This is the inner link of a folding pair that makes a swashplate's upper ring turn with the mast. Take the inner pivot as datum, with x outwards.

Inner pivot: a boss on the mast collar, 12 wide and 12 high, ending 5 beyond the pivot. It already holds bushes for a 4 mm h6 pin, and your link must grip that pin. The link swings from −30 to +35° here.

Outer pivot, at x = 24: the next link's fork, 24.1 wide inside, which grips its own 4 mm pin. That pin turns in two bushes, 5.5 outside and 6 long, carried by your link. Swing is −40 to +27°.

Allow 50 N sideways at the outer pivot, at 1700 rpm. We need two a year.

The sideways force tries to twist the link off its pins, so width matters more than thickness. I fill the outer fork with a link 24 wide and give both ends a 5 mm radius about their pivots. The 50 N on a 24 mm arm puts only some 66 N into each inner ear, so 7075 is ample and keeps the turning mass low.

The inner end is a fork with a 12.1 gap and ears of about 6. The boss's corner swings on a radius of 7.8. The gap runs 10.5 deep, and its 2.6 corner radii begin at 7.9, so the corner passes freely while a normal cutter can still mill the slot.

The inner holes are 3.98, to press on the pin. The outer hole is 5.5 straight through and takes a bush from each side. The link is milled from bar.

CAD program (CadQuery, mm):

```python
"""Upper scissor."""

import cadquery as cq

POST_R = 46
POST_W = 12
SPACER_T = 2
SCISSOR_ROOT_R = 28
SCISSOR_T = 10
SCISSOR_PIN = 4
SCISSOR_FORK = 10.5
UPPER_W = 24
BUSH_D = 5.5
ROD_ENDS = {5: (8, 6, 18, 11.11, 33, 20), 6: (9, 6.75, 20, 12.7, 36, 22)}  # ball width, eye width, eye, ball, length, thread
LINK_R = POST_R + SPACER_T + ROD_ENDS[5][0] / 2
PIN_PRESS = 0.02

UPPER_L = LINK_R - SCISSOR_ROOT_R

link = (
    cq.Workplane("XZ")
    .center(UPPER_L / 2, 0)
    .slot2D(UPPER_L + SCISSOR_T, SCISSOR_T)
    .extrude(UPPER_W / 2, both=True)
)
fork = (
    cq.Workplane("XY")
    .box(2 * SCISSOR_FORK, POST_W + 0.1, 2 * SCISSOR_T)
    .edges("|Z")
    .fillet(2.6)
)
link = link.cut(fork)
for x, d in ((0, SCISSOR_PIN - PIN_PRESS), (UPPER_L, BUSH_D)):
    link = link.cut(
        cq.Workplane("XZ").center(x, 0).circle(d / 2).extrude(UPPER_W, both=True)
    )

result = link
```
